A robot's wrist hangs on the forearm by a shaft that is put in from one side; this part carries the shaft's free end in the opposite ear of the wrist. Distances are from the pivot's middle plane. The aluminium ear has a 70 mm bore and reaches from 60 to 112 mm, with six M6 threads on a 92 mm circle in its outer face. The bearing's inner ring ends at 28 mm and has to be clamped toward the shaft's shoulder. The shaft's seat for this ring is 60 mm in diameter and ends at 28 mm too, in a step. The shaft's end is 49.98 mm in diameter, reaches from 28 to 68 mm and has an M16 thread. A 70 mm lip seal runs between 29 and 37 mm. Sudden stops load this side with up to 15 kN. The joint is greased, and 200 are made a year.

The sleeve has to be a bearing surface, a clamp and a seal track at once, all on one axis. So its outside and the bore for the shaft are turned in one chucking, from 42CrMo4.

A shank of 69.98 mm runs from the ear's face to 28 mm, where its end presses on the bearing's inner ring. On its 52 mm in the ear, 15 kN is only 4 MPa, which the aluminium bears easily. The same shank passes under the lip seal.

Inside, a 50 mm bore takes the shaft and is 42 mm deep. The shaft fills only 40 mm of it, so the M16 screw doesn't pull on the bore's floor. A plain end would also meet the step of the shaft's 60 mm seat, flush with the ring: with a ring even a few hundredths narrower than its seat, the screw would pull on the step and leave the ring loose. So the bore's mouth has a recess 61 mm in diameter and 1 mm deep, and only the ring is pressed. The bore's floor is 40 mm thick. The screw's head is sunk in a 28 mm recess.

A flange, 112 mm across and 16 mm thick, takes the six M6 screws, with their heads sunk 7 mm.

The part in OpenSCAD (millimetres):

```openscad
// Wrist sleeve. z = 0 is the flange's outer face, 128 mm from the pivot's middle plane, and +z points toward that plane.

$fn = 180;
eps = 0.01;

// M6 screws
clearance = 6.6;
counterbore = 11;
sink = 7;
screw_count = 6;
screw_circle = 92;

// Outside
flange_diameter = 112;
flange_length = 16;
body_diameter = 69.98;
length = 100;

// Bore: diameter of each step and the height at which it ends
entry_diameter = 28;
entry_end = 18;
neck_diameter = 17.5;
neck_end = 58;
seat_diameter = 50;
seat_end = 99;
// The last step of the bore clears the end of the shaft's 60 mm seat, so that only the bearing's inner ring is pressed
relief_diameter = 61;

edge = 0.5;

// A half section (radius, height) of the turned piece, with its sharp edges chamfered
module section() {
    polygon([
        // outside, upward
        [flange_diameter / 2 - edge, 0],
        [flange_diameter / 2, edge],
        [flange_diameter / 2, flange_length - edge],
        [flange_diameter / 2 - edge, flange_length],
        [body_diameter / 2, flange_length],
        [body_diameter / 2, length - edge],
        [body_diameter / 2 - edge, length],
        // bore, downward
        [relief_diameter / 2 + edge, length],
        [relief_diameter / 2, length - edge],
        [relief_diameter / 2, seat_end],
        [seat_diameter / 2 + edge, seat_end],
        [seat_diameter / 2, seat_end - edge],
        [seat_diameter / 2, neck_end],
        [neck_diameter / 2, neck_end],
        [neck_diameter / 2, entry_end],
        [entry_diameter / 2, entry_end],
        [entry_diameter / 2, edge],
        [entry_diameter / 2 + edge, 0]
    ]);
}

module screw_hole() {
    translate([0, 0, -eps])
        cylinder(d = counterbore, h = sink + eps);
    translate([0, 0, -eps])
        cylinder(d = clearance, h = flange_length + 2 * eps);
}

difference() {
    rotate_extrude()
        section();

    for (k = [0 : screw_count - 1])
        rotate([0, 0, 360 * k / screw_count])
            translate([screw_circle / 2, 0, 0])
                screw_hole();
}
```
